Please design the seat under the lower steering bushing of a skateboard truck. The datum is the flat top of the baseplate's tower, about 20 x 20 mm, on which the seat rests.

A 9.5 mm bolt passes through the middle and should centre it. The bushing is urethane, 24.8 mm across at its foot with a 1.5 mm rounded edge, and stands on the seat 1.5 mm above the datum. It needs a flat at least 22 mm across. When squeezed it bulges; let it swell by about 1 mm on each side, then hold it. The part above rocks with the steering and comes down to about 4.5 mm above the datum at 17 mm from the bolt's line, so stay inside that.

The load is 730 N in a landing, and off-centre in every turn. Wet and gritty; 40,000 a year.

A dish pressed from 1.5 mm DC01 sheet does this in one piece. The steel draws easily, and the sheet's thickness puts the bushing at the right height. It is blanked, dished, trimmed at the rim, pierced, tumbled and coated black against rust.

The floor is flat for 22.5 mm, enough for the bushing's foot inside its rounded edge. A 2 mm inside bend then turns the wall up to 70°. Two millimetres above the floor the wall stands about 1 mm clear of the bushing, so the urethane can swell before the rim holds it.

The rim is 29.5 mm across and 4.4 mm high, clear of the space swept by the rocking part. The floor overhangs the tower's top slightly. The 9.8 mm hole slides over the 9.5 mm bolt and centres the dish within 0.14 mm.

CAD program (CadQuery, mm):

```python
"""Lower cup washer."""

import math

import cadquery as cq

DISH_HOLE, DISH_BEND, DISH_FLARE = 9.8, 2, 70  # the hole, the bend's inside radius and the wall's angle
LOWER_DISH = dict(sheet=1.5, floor_d=22.5, rim_d=29.5, height=4.4)


def dish_line(sheet, floor_d, radius):
    """A face of a cup washer before its rim is trimmed: floor, bend and flare. radius tells the inside from the outside."""
    x, z = floor_d / 2, DISH_BEND + sheet
    flare = math.radians(DISH_FLARE)
    floor = (x, z - radius)
    middle = (x + radius * math.sin(flare / 2), z - radius * math.cos(flare / 2))
    bend = (x + radius * math.sin(flare), z - radius * math.cos(flare))
    rim = (bend[0] + 3 * DISH_BEND * math.cos(flare), bend[1] + 3 * DISH_BEND * math.sin(flare))
    return floor, middle, bend, rim


def dish(sheet, floor_d, rim_d, height):
    outside, inside = (dish_line(sheet, floor_d, radius) for radius in (DISH_BEND + sheet, DISH_BEND))
    washer = (
        cq.Workplane("XZ")
        .lineTo(*outside[0])
        .threePointArc(outside[1], outside[2])
        .lineTo(*outside[3])
        .lineTo(*inside[3])
        .lineTo(*inside[2])
        .threePointArc(inside[1], inside[0])
        .lineTo(0, sheet)
        .close()
        .revolve(360, (0, 0, 0), (0, 1, 0))
    )
    trim = cq.Workplane("XY").circle(rim_d / 2).circle(DISH_HOLE / 2).extrude(height)
    return washer.intersect(trim)


result = dish(**LOWER_DISH)
```
